Shaft of a manipulator's elbow. It hangs a swinging forearm below a fixed bearing housing.

- Datum: top face of the brake disc, z = 0, upward positive.
- Below: the disc, 8 mm thick with a 40.4 mm bore, then the forearm's hub, 82 mm high with a 40 mm H7 bore. Both must be pulled up tight from below and be removable.
- Seal for a 50 mm shaft: z = 12 to 20.
- Two tapered roller bearings 32008 (bore 40): cones from 21 to 40 and from 139 to 158. A nut M40 × 1.5, 9 mm high, sets them from above.
- A cap and an M8 eye bolt sit on the top end, at z = 171.
- Load: 850 N·m of bending and 1 kN downward.
- 60 a year.

All the bending passes through a 40 mm section where the shaft enters the hub: 850 N·m over 6,280 mm³ is 135 MPa, at a sharp shoulder. S355 would leave a factor of about 2.5 before the notch counts. 42CrMo4, quenched and tempered, leaves over 4, and nothing here needs welding.

A 50 mm collar from z = 0 to 21 is the seal's track, stops the lower cone and gives the disc a face to pull against. The stub below is 39.98 mm and ends at −88, 2 mm short of the hub's underside. An M16 bolt with an end plate therefore clamps the hub and not the shaft. The top has an M8 thread, 15 mm deep, for the eye.

The hub end is turned first; both bearing seats, the seal track and the thread follow in one chucking. The seats are h6, so the nut can move the cones.

The part in CadQuery (millimetres):

```python
"""Elbow spindle."""

from math import radians, sin
import cadquery as cq

PITCH = {4: 0.7, 5: 0.8, 6: 1.0, 8: 1.25, 10: 1.5, 12: 1.75, 16: 2.0, 20: 2.5}  # ISO 261 coarse
TAP_DRILL = {4: 3.3, 5: 4.2, 6: 5.0, 8: 6.8, 10: 8.5, 12: 10.2, 16: 14.0, 20: 17.5}
HUB_THREAD = 30
EYE_THREAD = 15
SLIP = 0.02  # comes off a pin or stub that is pushed into its bore
LEAD = 1  # lead-in of shafts and seats
DROOP = 31.5  # links below level: the bottom of the lift
SEAL_GAP, THREAD_OUT = 1, 4
LOWER_PIVOT = 2125
LINK = 1200
HEAD_BELOW = 46
ELBOW_H = 147
NUT_SUNK = 1
ELBOW_BEARING, ELBOW_SEAL, ELBOW_NUT = (40, 68, 19), (50, 68, 8), (40, 58, 9, 1.5)  # ISO 355 32008, lip seal, KM8 nut
ELBOW_GAP = 12
ELBOW_DISC_T = 8
HUB_H = 82
ELBOW_Z = LOWER_PIVOT - LINK * sin(radians(DROOP))
HOUSING_Z = ELBOW_Z - HEAD_BELOW
ELBOW_DISC_TOP = HOUSING_Z - ELBOW_GAP
ELBOW_CAP_Z = HOUSING_Z + ELBOW_H - NUT_SUNK + ELBOW_NUT[2] + THREAD_OUT


def blind_thread(body, face, size, depth):
    """A tapped hole in the middle of the face, drilled three pitches deeper."""
    return body.faces(face).workplane(origin=(0, 0, 0)).cboreHole(TAP_DRILL[size], size, depth, depth + 3 * PITCH[size])


ELBOW_SPINDLE_TOP = ELBOW_CAP_Z - ELBOW_DISC_TOP  # from the disc

shaft, collar, top = ELBOW_BEARING[0], ELBOW_GAP + ELBOW_SEAL[2] + SEAL_GAP, ELBOW_SPINDLE_TOP
stub, bottom = shaft - SLIP, 2 - ELBOW_DISC_T - HUB_H

spindle = (
    cq.Workplane("XY")
    .circle(ELBOW_SEAL[0] / 2).extrude(collar)
    .faces(">Z").chamfer(LEAD)
    .faces(">Z").workplane(origin=(0, 0, 0))
    .circle(shaft / 2).extrude(top - collar)
    .faces(">Z").chamfer(LEAD)
    .faces("<Z").workplane(origin=(0, 0, 0))
    .circle(stub / 2).extrude(-bottom)
    .faces("<Z").chamfer(LEAD)
)
spindle = blind_thread(spindle, ">Z", 8, EYE_THREAD)
spindle = blind_thread(spindle, "<Z", 16, HUB_THREAD)

result = spindle
```
